Each knee of a walking animal is driven through a small planetary stage, and we need its fixed outer gear, 160 a year. Three planets of 45 teeth (module 0.5, 20°, profile shift -0.4, 8 mm wide) roll inside it, their centres 14.25 mm from the axis, round a sun of 12 teeth. The gear sits in a 55 mm bore, 9.3 mm deep, in an aluminium housing that may run 60 K warmer than at assembly; it rests on a ledge of 52.5 mm inner diameter and must hold 34 N m in both directions, in grease, without turning.

The planets fix the tooth count: 12 + 2 × 45 = 102. Each planet pushes with 34 / (3 × 0.0255) = 440 N, so I make the teeth 8 mm wide, like the planets'.

The ring is thin, with 1.6 mm behind the tooth roots and 1.3 mm under the knurl, and hardening after cutting could warp it. I therefore turn it from 42CrMo4 hollow bar supplied at about 30 HRC, roll the knurl, and only then broach the teeth straight through, so that the rolling cannot bend them.

The half that enters first is 55.07 mm outside, a press fit of 0.07 mm that centres the ring. Aluminium grows more than steel: 55 × 11 × 10⁻⁶ × 60 = 0.036 mm, so half the grip goes when hot. Even cold, a ring that is plain over its whole width would fall short of 34 N m: the housing's wall is mostly 1.4 to 2.5 mm thick here and grips with about 4.2 N/mm² over 7 mm, which at a friction of 0.1 gives 0.1 × 4.2 × π × 55 × 7 × 27.5 = 14,000 N mm, or 14 N m. The half that enters last, from z = 4 to 8 mm, therefore has a straight knurl DIN 82 RAA 0.8, which holds the torque, cold or hot. It is rolled on 54.8 mm, so that its 215 crests rise to 55.2 mm and bite 0.1 mm into the bore; rolled on 55.07 mm, they would rise to 55.47 mm and could swell the thin wall. Hot, 0.08 mm of the bite is left: 34,000 / 27.5 = 1,240 N on 215 × 0.08 × 4 = 69 mm² is 18 N/mm², and the aluminium yields only at about 240 N/mm². A chamfer of 0.5 mm leads the ring in. The tooth tips are shortened to 0.8 module.

The model, in build123d:

```python
"""Knee ring gear. Its face at z = 0 rests on the housing's ledge. The knurl runs from z = 4 to 8."""

import math
from build123d import *

MODULE, BACKLASH, TEETH_SUM = 0.5, 0.03, 57  # of sun and planet: both gear sets run on the same carrier
SUN_TEETH, SHIFT = {"hip": 18, "knee": 12}, {"hip": 0.3, "knee": 0.4}
RING_TEETH = {gears: 2 * TEETH_SUM - teeth for gears, teeth in SUN_TEETH.items()}
GEAR_W = 8
RING_SEAT = 55
RING_PRESS = 0.07
RING_LEAD = 0.5
RING_ADDENDUM = 0.8
RING_KNURL, KNURL_PITCH, KNURL_D = 4, 0.8, 55.2  # straight knurl, DIN 82 RAA 0.8, on the half that enters last: width, pitch, diameter over its crests; rolled on 54.8


def polar(r, angle):
    return r * math.cos(math.radians(angle)), r * math.sin(math.radians(angle))


def gear_outline(teeth, shift, addendum=1, dedendum=1.25, thinned=BACKLASH):
    """Involute teeth of 20 degrees, the first on +x."""
    alpha, r = math.radians(20), MODULE * teeth / 2
    base, tip, root = r * math.cos(alpha), r + MODULE * (addendum + shift), r - MODULE * (dedendum - shift)
    involute = lambda a: math.tan(a) - a
    half = lambda at: math.degrees((math.pi / 2 + 2 * shift * math.tan(alpha) - thinned / MODULE) / teeth + involute(alpha) - involute(math.acos(min(base / at, 1))))
    edges = []
    for k in range(teeth):
        rise, fall = ([polar(at, 360 * k / teeth + way * half(at)) for at in (root, (root + tip) / 2, tip)] for way in (-1, 1))
        edges += [Edge.make_three_point_arc(*rise), Edge.make_line(rise[2], fall[2]), Edge.make_three_point_arc(*fall[::-1]), Edge.make_line(fall[0], polar(root, 360 * (k + 1) / teeth - half(root)))]
    return Face(Wire(edges))


def ring_gaps(gears):
    return gear_outline(RING_TEETH[gears], -SHIFT[gears], 1.25, RING_ADDENDUM, -BACKLASH)


def knurl_outline():
    """Crests of 90 degrees, at the height where the knurl starts."""
    count = round(math.pi * (KNURL_D - KNURL_PITCH / 2) / KNURL_PITCH)
    crest, root = KNURL_D / 2, (KNURL_D - KNURL_PITCH) / 2
    return Face(Wire.make_polygon([(*polar(r, 360 * (k + part) / count), GEAR_W - RING_KNURL) for k in range(count) for part, r in ((0, crest), (0.5, root))]))


gears = "knee"

d = RING_SEAT + RING_PRESS
with BuildPart() as ring:
    Cylinder(d / 2, GEAR_W - RING_KNURL, align=(Align.CENTER, Align.CENTER, Align.MIN))
    chamfer(ring.edges().filter_by(GeomType.CIRCLE).sort_by(Axis.Z)[0], RING_LEAD)
    extrude(knurl_outline(), amount=RING_KNURL, dir=(0, 0, 1))
    extrude(ring_gaps(gears), amount=GEAR_W, dir=(0, 0, 1), mode=Mode.SUBTRACT)

result = ring.part
```
